Please design the load plate of a small indoor robot base with three wheels. Datum is the plate's centre, with wheels at headings 90°, 210° and 330°. Under each corner sits a motor bracket with M4 holes 62 and 86.5 mm out, 15 mm either side of the heading. Its foot, 2 mm thick and 40 mm wide, lies flat under the plate from 53 to 95 mm out. The wheels start 104 mm out, so stay inside 100 mm there.

Controller boards need 4 mm holes at (-21.5, 60), (22.5, 60), (22.5, 45), (-21.5, 32), (±34.7, 13) and (±40.5, 3). Customers also fix their own things anywhere with M3 or M4 screws. Three cables with plugs about 10 x 5 mm come up through the middle.

The plate carries 4 kg at its centre. Each wheel pushes up with 16 N, as far as 123.5 mm out. Keep the plate under 350 g. We need 3,000 a year.

The plate must reach three brackets, stay light and offer fixing points everywhere. A flat laser-cut sheet does this, deburred and powder coated.

The outline is a triangle with cut corners: long edges of 145 mm and short ones of 40 mm, which lie 95 mm out and so clear the wheels. Corners are rounded to 4 mm.

Six radial slots and six along the edges, all 4.3 mm wide, take M4 directly and M3 with washers. The 20 mm centre hole passes the plugs one at a time. Each corner has the four bracket holes and four spare 4 mm ones. A plain bracket foot shuts the spare ones from below, and no screw passes them. The bracket's designer is therefore asked for four 4.5 mm holes to match in each foot, 67 and 81.5 mm out and 8 mm either side of the heading; M3 nuts sit on washers there. At 90° a plain foot also covers 0.5 mm of the board hole at (-21.5, 60), and M3 nuts there and at (22.5, 60) ride on its edges by 1.25 and 0.25 mm. So the foot is also to have a round notch, 7 mm across, centred on each of these two holes. The same notches in all three feet keep the brackets alike.

The slots set the thickness. At their inner ends, 17 mm out, about 27 mm of steel is left for each wheel: 16 N × 106 mm / (27 × 2² / 6) = 94 MPa in 2 mm sheet. S235 yields at 235. At 1.5 mm the stress would be 168 MPa, a thin margin once the load sits off centre.

CAD program (FreeCAD, mm):

```python
"""Deck."""

import math
import FreeCAD as App
import Part
from FreeCAD import Vector

DECK_T = 2
LONG_EDGE, SHORT_EDGE, DECK_CORNER = 145, 40, 4
TO_LONG_EDGE = (LONG_EDGE + 2 * SHORT_EDGE) / (2 * math.sqrt(3))
CENTRE_HOLE = 20
DECK_HOLE = 4.3  # holes and slots for M4
SPOKE_FROM, SPOKE_TO = 15, 50
EDGE_SLOT_R, EDGE_SLOT_FROM, EDGE_SLOT_TO = 56.7, 3, 53.5
EDGE_HOLE_R = 60.7
BOLT_RS, BOLT_SPAN = (62, 86.5), 30
SPARE_RS, SPARE_SPAN, SPARE_HOLE = (67, 81.5), 16, 4
BOARD_HOLES = [(-21.5, 60), (22.5, 60), (22.5, 45), (-21.5, 32), (-34.7, 13), (34.7, 13), (-40.5, 3), (40.5, 3)]


def polar(r, across, angle):
    """Point at r along the direction of angle and across to its left."""
    return App.Rotation(Vector(0, 0, 1), angle).multVec(Vector(r, across, 0))


def hole(centre, d):
    return Part.makeCylinder(d / 2, DECK_T, centre)


def slot(start, end):
    """Slot of DECK_HOLE width, with its round ends touching start and end."""
    along = (end - start).normalize() * (DECK_HOLE / 2)
    side = Vector(-along.y, along.x, 0)
    a, b = start + along, end - along
    wire = Part.Wire([
        Part.LineSegment(a - side, b - side).toShape(),
        Part.Arc(b - side, end, b + side).toShape(),
        Part.LineSegment(b + side, a + side).toShape(),
        Part.Arc(a + side, start, a - side).toShape(),
    ])
    return Part.Face(wire).extrude(Vector(0, 0, DECK_T))


def deck_plate():
    corners = [polar(TO_LONG_EDGE, y, angle) for angle in (30, 150, 270) for y in (-LONG_EDGE / 2, LONG_EDGE / 2)]
    outline = Part.makePolygon(corners + corners[:1])
    plate = Part.Face(outline).extrude(Vector(0, 0, DECK_T))
    plate = plate.makeFillet(DECK_CORNER, [e for e in plate.Edges if e.BoundBox.ZLength > DECK_T / 2])

    cuts = [hole(Vector(0, 0, 0), CENTRE_HOLE)]
    for angle in range(30, 390, 60):
        cuts.append(slot(polar(SPOKE_FROM, 0, angle), polar(SPOKE_TO, 0, angle)))
    for angle in (30, 150, 270):
        for side in (-1, 1):
            cuts.append(slot(polar(EDGE_SLOT_R, side * EDGE_SLOT_FROM, angle),
                             polar(EDGE_SLOT_R, side * EDGE_SLOT_TO, angle)))
        cuts.append(hole(polar(EDGE_HOLE_R, 0, angle), DECK_HOLE))
    for rs, span, d in ((BOLT_RS, BOLT_SPAN, DECK_HOLE), (SPARE_RS, SPARE_SPAN, SPARE_HOLE)):
        for angle in (90, 210, 330):
            for r in rs:
                for y in (-span / 2, span / 2):
                    cuts.append(hole(polar(r, y, angle), d))
    for x, y in BOARD_HOLES:
        cuts.append(hole(Vector(x, y, 0), SPARE_HOLE))
    return plate.cut(cuts)


result = deck_plate()
Part.show(result)
```
